In an underwater gripper a motor turns a bronze nut, and the nut moves this rod, which pulls the jaws shut. Distances are behind the rod's cross pin, in mm, with the jaws shut.

1. Front: a 4 mm cross pin. Links 3 thick lie on both sides of the rod, with their inner faces 4.6 apart.
2. Two O-rings at 29 and 34 seal on 8 mm. Unopened, they close to 7.2, and the rod's front end is pushed through them from behind.
3. A rubber buffer, 8 x 15 x 5, ends the opening. It sits from 56.4 to 61.4 and needs a backing.
4. Nut: thread M6 x 1, from 66 to 79. The rod moves 16.6 forward to open.
5. The links pull with 630 N, 100 N of it from water pressure.
6. Salt water in front, grease behind. 30 a year.

The seals set the order of diameters. Whatever goes through them first must be under 7.2 mm, so the front end is 6.8 mm across. A cone of 17 degrees then opens the rings to the 8 mm shaft without cutting them.

Two flats leave a tongue 4.4 mm thick, with 0.1 mm to the link on each side. The reamed pin hole makes this the weakest place: about 10 mm² are left, which is 63 MPa at 630 N. Stainless 316 stands that and the salt water.

I turn the rod in one piece with a collar, 15 mm across and 2 mm thick, as the buffer's backing. The 8 mm surface runs on from the cone to the collar, so the seals stay on it over the whole stroke.

Behind the collar a relief groove lets the M6 thread run out. The thread reaches back to 93 mm, so after 16.6 mm of travel the nut still has 10 mm of it.

The model, in CadQuery:

```python
"""Push rod. z runs forward from the jaws' pivots, with the jaws shut; the cross pin lies at z = -42.17."""

import math
import cadquery as cq

JAW_TAIL = (-13, -22)
LINK_L = 24
ROD_PIN_Z = JAW_TAIL[1] - math.sqrt(LINK_L ** 2 - JAW_TAIL[0] ** 2)
STROKE = 16.6
PIN_D = 4
HEAD_BACK = -82
ROD_D = 8
BUFFER_D, BUFFER_H = 15, 5
BUFFER_Z = HEAD_BACK - STROKE - BUFFER_H
TONGUE_D, TONGUE_W, TONGUE_FROM, ROD_LEAD_IN = 6.8, 4.4, -48, 2
ROD_OUT = [(4.6, -135), (6, -134.3), (6, BUFFER_Z - 2), (BUFFER_D, BUFFER_Z - 2), (BUFFER_D, BUFFER_Z), (ROD_D, BUFFER_Z),
           (ROD_D, TONGUE_FROM - 0.5 - ROD_LEAD_IN), (TONGUE_D, TONGUE_FROM - 0.5), (TONGUE_D, -38), (6, -37)]
ROD_RELIEF = (4.7, BUFFER_Z - 4, BUFFER_Z - 2)

rod = (
    cq.Workplane("XZ")
    .polyline([(0, ROD_OUT[0][1]), *[(d / 2, z) for d, z in ROD_OUT], (0, ROD_OUT[-1][1])])
    .close()
    .revolve(360, (0, 0, 0), (0, 1, 0))
)

relief_d, relief_from, relief_to = ROD_RELIEF
relief = (
    cq.Workplane("XY", origin=(0, 0, relief_from))
    .circle(relief_d)
    .circle(relief_d / 2)
    .extrude(relief_to - relief_from)
)

tongue_sides = (
    cq.Workplane("XY", origin=(0, 0, TONGUE_FROM))
    .rarray(TONGUE_W + 6, 1, 2, 1)
    .rect(6, 14)
    .extrude(14)
)

pin_hole = cq.Workplane("YZ", origin=(0, 0, ROD_PIN_Z)).circle(PIN_D / 2).extrude(ROD_D, both=True)

result = rod.cut(relief).cut(tongue_sides).cut(pin_hole)
```
